The toggle that pushes a circuit breaker's contacts shut has a pair of these links as its front half, 6,000 a year. Taking the knee pin as datum, each link joins it to a second pin 40 mm away; both pins are 8 mm thick and grip 13.6 mm, the parts between the pair need 5.4 mm, and the closed toggle loads each link with 500 N along its length. A 10 mm striker pin and a 10 mm stop rod cross the toggle over its full width and bear on the 18 mm round end of the middle link at the knee, so their centres come to 14 mm from the knee pin; as it pushes the knee, the striker's centre also passes 37.2 mm from the second pin; they must not touch the outer links in 10,000 greased operations.

Only the middle link should meet the striker and the stop. Their surfaces come to 14 - 5 = 9 mm from the knee pin, so these links have ends of 8 mm radius, which stay 1 mm clear. With 9 mm ends, three links would share each blow in a way that depends on their tolerances.

The round ends leave 4 mm of steel beside each hole. Between them the sides are cut in to 14 mm apart, to make room for the striker. Where it passes 37.2 mm from the second pin, and 14 mm from the knee pin, its centre is 13.0 mm from the links' centre line and its surface 13 - 5 = 8 mm. Sides that ran straight from end to end, 16 mm apart, would leave nothing between it and them, and the play in the holes would let it rub. The waisted sides are 7 mm from the centre line, so the striker clears them by 8 - 7 = 1 mm too. The waist is strong enough: 500 N loads it with 500 / (14 x 4) = 9 MPa. The thickness is 4 mm: two links and the 5.4 mm gap make 13.4 mm, and the pins grip 13.6 mm.

At 500 N a pin presses on its hole with 500 / (8 x 4) = 16 MPa. That is little, but the toggle folds and straightens under shock at every operation. The links are laser-cut from 16MnCr5 and case-hardened 0.5 mm deep, which gives the holes a hard surface over a tough core. The 8.05 mm bores are ground after hardening, so that both links of a pair have the same length.

CAD program (FreeCAD, mm):

```python
"""Upper link."""

import FreeCAD as App
import Part
from FreeCAD import Vector

OUTER_LINK_T = 4
PIN_D = 8
UPPER_LINK = 40


def link(length, thick, eye, waist):
    x = -thick / 2
    reach = (eye**2 - waist**2) ** 0.5  # from a pin to where its round end meets the sides
    back = Part.Arc(Vector(x, reach, waist), Vector(x, -eye, 0), Vector(x, reach, -waist))
    nose = Part.Arc(Vector(x, length - reach, -waist), Vector(x, length + eye, 0), Vector(x, length - reach, waist))
    outline = Part.Wire([
        back.toShape(),
        Part.makeLine(Vector(x, reach, -waist), Vector(x, length - reach, -waist)),
        nose.toShape(),
        Part.makeLine(Vector(x, length - reach, waist), Vector(x, reach, waist)),
    ])
    body = Part.Face(outline).extrude(Vector(thick, 0, 0))
    holes = [
        Part.makeCylinder((PIN_D + 0.05) / 2, 2 * thick, Vector(-thick, y, 0), Vector(1, 0, 0))
        for y in (0, length)
    ]
    return body.cut(holes)


result = link(UPPER_LINK, OUTER_LINK_T, 8, 7)  # the waist clears the striker in mid-stroke
Part.show(result)
```
